This piece joins a drone's folding arm to its hub and swings 95° about a 5 mm pin, from 5° above level to straight down. From the pin's axis, with the arm open: cheeks stand 21.6 mm apart, with two bushes of 7 mm outside diameter and 1 mm flanges; a buffer that yields 0.8 mm stands 10 mm inboard, centred 14.5 mm up; a sprung 5 mm lock pin, 1 mm outboard, ends 17.2 mm up and lifts 2.7 mm; a wall 7.5 mm inboard stops the folded arm; a 17 mm carbon tube lies 8 mm above the pin; and a spring, 14.6 mm wide with its arbor, carries a roller of 10 mm radius, over whose top and inboard side the motor wires run, out to 12.3 mm radius. Thrust gives 3.1 N·m, the opening blow 1,300 N on the buffer and the rebound 2,100 N on the lock pin; 480 a year.

The blows fall on small faces, so I mill it from 7075-T6. The knuckle is 19.4 mm wide, which with both flanges leaves 0.2 mm between the cheeks. A 15 mm slot takes the spring and wires under a roof that starts 12.6 mm above the pin.

Two faces beside a 6.2 mm groove meet the buffer. They offer about 66 mm², so the blow presses with 20 MPa. In the groove a ramp rises from 17 to 19.5 mm radius and lifts the lock pin, which then drops into a slot. The slot is 5.1 mm wide and 1.4 mm longer than that, since the arm overruns while the buffer yields. Under it stays 4.1 mm of metal at the inboard end and 3.5 mm at the outboard end.

The tube sits 20 mm deep in a split sleeve that one M2.5 screw closes. A tapped hole in the ridge above takes a set screw that keys the tube.

The model, in OpenSCAD:

```openscad
// Arm root. The origin is the middle of the pin's axis; x runs out along the tube and z is square to it.
//
// The open arm stands 5 degrees higher than drawn here, so the faces for buffer and lock pin are turned back by DIHEDRAL.

$fn = 96;

BODY_W = 65;
GAP_R = 2.5;
HINGE_R = 40;
DIHEDRAL = 5;
ARM_E = 8;
TUBE_D = 17;
TUBE_FROM = 13;
TUBE_PLAY = 0.1;
KEY_FROM_END = 7;
BUSH_OD = 7;
KNUCKLE_W = 19.4;
KNUCKLE_R = 7;
KNUCKLE_END = 12.5;
ROOT_TOP = 19;
ROOT_BACK = HINGE_R - BODY_W / 2;  // pin to the hub wall, which stops the folded arm
// the root's round top, and the face that meets the buffer
CREST_R = 19.5;
HAMMER_X = -10;
HAMMER_FROM = 11.6;
// the ramp that lifts the lock pin, which it meets at 10 degrees
RAMP_W = 6.2;
RAMP_X = -8.8;
RAMP_R = 17;
CREST_ANGLE = 99;
SLEEVE_D = 20;
SLEEVE_END = 33;
RIB_W = 5;
SLEEVE_FILLET = 2.5;
EAR_W = 10;
EAR_FROM = 25;
EAR_Z = -6.6;
SLIT_W = 1.5;
SLIT_FROM = 16;
SLIT_TOP = 0.4;
CLAMP_X = 29;
CLAMP_Z = -3.7;
CLAMP_SPOT = 5;
// room for spring and wires
SLOT_W = 15;
SLOT_END = 10.6;
SLOT_TOP = 12.6;
WIRE_HOLE = 8;
WIRE_Z = 9.5;
ARM_WIRE = 1.7;
ARM_COIL_R = 8;
ARM_TURNS = 7.25;
ARM_PITCH = 1.76;
SPRING_HOLE = 2;
ARM_SPRING_Y = ARM_TURNS * ARM_PITCH / 2;
SPRING_HOLE_Z = ARM_COIL_R + ARM_WIRE / 2 - SPRING_HOLE / 2;
LOCK_X = 1;
// the slot in the root is longer by what the buffer gives
LOCK_SLOT = 5.1;
LOCK_OVERRUN = 1.4;
LOCK_SLOT_FLOOR = 16.6;
CLEAR = 2.9;  // clearance hole of the 2.5 mm clamp screw
LEAD_IN = 0.4;
MOUTH = 0.3;
eps = 0.01;

// The point (x, z) turned anticlockwise about the origin.
function turned(x, z, angle) =
    [x * cos(angle) - z * sin(angle), x * sin(angle) + z * cos(angle)];

// Where a line from (x, z) touches a circle about the origin.
function touching(x, z, radius, side) =
    turned(radius, 0, atan2(z, x) + side * acos(radius / norm([x, z])));

// The middle of the circle through three points.
function centre(a, b, c) =
    let (u = b - a, v = c - a, uu = u * u, vv = v * v)
    a + [v[1] * uu - u[1] * vv, u[0] * vv - v[0] * uu] / (2 * cross(u, v));

// Points on the arc from a through b to c, which is less than half a circle.
function arc(a, b, c, steps = 24) =
    let (o = centre(a, b, c), from = a - o, to = c - o,
         sweep = atan2(cross(from, to), from * to))
    [for (i = [0:steps]) o + turned(from[0], from[1], sweep * i / steps)];

// The root's knuckle seen along the pin: heel, round, hammer face and round top.
module knuckle_outline() {
    low = turned(HAMMER_X, HAMMER_FROM, -DIHEDRAL);
    high = turned(HAMMER_X, sqrt(pow(CREST_R, 2) - pow(HAMMER_X, 2)), -DIHEDRAL);
    heel = [KNUCKLE_END / 3, -ROOT_BACK];
    brow = [sqrt(pow(CREST_R, 2) - pow(ROOT_TOP, 2)), ROOT_TOP];
    polygon(concat(
        [low,
         touching(low[0], low[1], KNUCKLE_R, 1),
         touching(heel[0], heel[1], KNUCKLE_R, -1),
         heel,
         [KNUCKLE_END, -ROOT_BACK],
         [KNUCKLE_END, ROOT_TOP]],
        arc(brow, [0, CREST_R], high)
    ));
    circle(KNUCKLE_R);
}

// The groove between the two hammer faces. Its floor is the ramp, which rises evenly to the crest.
module groove_outline() {
    foot = acos(RAMP_X / RAMP_R);
    ramp = [for (part = [0, 0.5, 1])
        turned(RAMP_R + (CREST_R - RAMP_R) * part, 0, foot + (CREST_ANGLE - foot) * part - DIHEDRAL)];
    polygon(concat(
        arc(ramp[2], ramp[1], ramp[0]),
        [turned(RAMP_X, 0, -DIHEDRAL),
         turned(2 * CREST_R, 0, 180 - DIHEDRAL),
         turned(2 * CREST_R, 0, CREST_ANGLE - DIHEDRAL)]
    ));
}

// The root's sleeve seen along the tube, with its ridge and its clamp ear.
module sleeve_outline() {
    ridge = [RIB_W / 2, ROOT_TOP - ARM_E];
    foot = touching(ridge[0], ridge[1], SLEEVE_D / 2, -1);
    translate([0, ARM_E]) {
        offset(r = -SLEEVE_FILLET) offset(delta = SLEEVE_FILLET) {
            circle(SLEEVE_D / 2);
            translate([-EAR_W / 2, EAR_Z - ARM_E])
                square([EAR_W, ARM_E - EAR_Z]);
        }
        polygon([foot, ridge, [-ridge[0], ridge[1]], [-foot[0], foot[1]]]);
    }
}

module knuckle() {
    rotate([90, 0, 0])
        difference() {
            linear_extrude(KNUCKLE_W, center = true) knuckle_outline();
            linear_extrude(RAMP_W, center = true) groove_outline();
        }
}

module sleeve() {
    difference() {
        translate([KNUCKLE_END, 0, 0])
            rotate([90, 0, 90])
                linear_extrude(SLEEVE_END - KNUCKLE_END) sleeve_outline();
        // the ear is only at the outer end
        translate([KNUCKLE_END - 1, -SLEEVE_D / 2, ARM_E - SLEEVE_D / 2 - SLEEVE_D])
            cube([EAR_FROM - KNUCKLE_END + 1, SLEEVE_D, SLEEVE_D]);
    }
}

module tube_bore() {
    bore_r = (TUBE_D + TUBE_PLAY) / 2;
    translate([TUBE_FROM, 0, ARM_E])
        rotate([0, 90, 0]) cylinder(r = bore_r, h = SLEEVE_END);
    translate([SLEEVE_END - LEAD_IN, 0, ARM_E])
        rotate([0, 90, 0])
            cylinder(r1 = bore_r, r2 = bore_r + LEAD_IN + eps, h = LEAD_IN + eps);
}

module wire_hole() {
    length = TUBE_FROM - SLOT_END + MOUTH;
    translate([TUBE_FROM - length, 0, WIRE_Z])
        rotate([0, 90, 0]) cylinder(d = WIRE_HOLE, h = length + eps);
}

module spring_slot() {
    translate([0, 0, SLOT_TOP - SLEEVE_END])
        linear_extrude(SLEEVE_END)
            offset(r = GAP_R) offset(delta = -GAP_R)
                translate([SLOT_END - SLEEVE_END, -SLOT_W / 2])
                    square([SLEEVE_END, SLOT_W]);
    translate([-KNUCKLE_END, -SLOT_W / 2, ARM_E - SLEEVE_D / 2 - SLEEVE_D])
        cube([2 * KNUCKLE_END + eps, SLOT_W, SLEEVE_D]);
}

module clamp_slit() {
    translate([0, 0, SLIT_TOP - SLEEVE_D])
        linear_extrude(SLEEVE_D)
            hull()
                for (x = [SLIT_FROM + SLIT_W / 2, SLEEVE_END + SLIT_W])
                    translate([x, 0]) circle(d = SLIT_W);
}

module clamp_screw() {
    translate([CLAMP_X, 0, CLAMP_Z])
        rotate([90, 0, 0]) {
            cylinder(d = 2.5, h = SLEEVE_D, center = true);
            cylinder(d = CLEAR, h = SLEEVE_D);
            translate([0, 0, EAR_W / 2]) cylinder(d = CLAMP_SPOT, h = SLEEVE_D);
        }
}

module lock_slot() {
    rotate([0, DIHEDRAL, 0])
        translate([LOCK_X + LOCK_OVERRUN / 2, 0, LOCK_SLOT_FLOOR])
            linear_extrude(ROOT_TOP)
                hull()
                    for (side = [-1, 1])
                        translate([side * LOCK_OVERRUN / 2, 0]) circle(d = LOCK_SLOT);
}

difference() {
    union() {
        knuckle();
        sleeve();
    }
    tube_bore();
    wire_hole();
    spring_slot();
    clamp_slit();
    // bush
    rotate([90, 0, 0])
        cylinder(d = BUSH_OD, h = KNUCKLE_W + 2 * eps, center = true);
    clamp_screw();
    // spring end
    translate([TUBE_FROM / 2, ARM_SPRING_Y, SPRING_HOLE_Z])
        rotate([0, 90, 0]) cylinder(d = SPRING_HOLE, h = TUBE_FROM / 2 + eps);
    // key
    translate([TUBE_FROM + KEY_FROM_END, 0, ARM_E])
        cylinder(d = 3, h = ROOT_TOP);
    lock_slot();
}
```
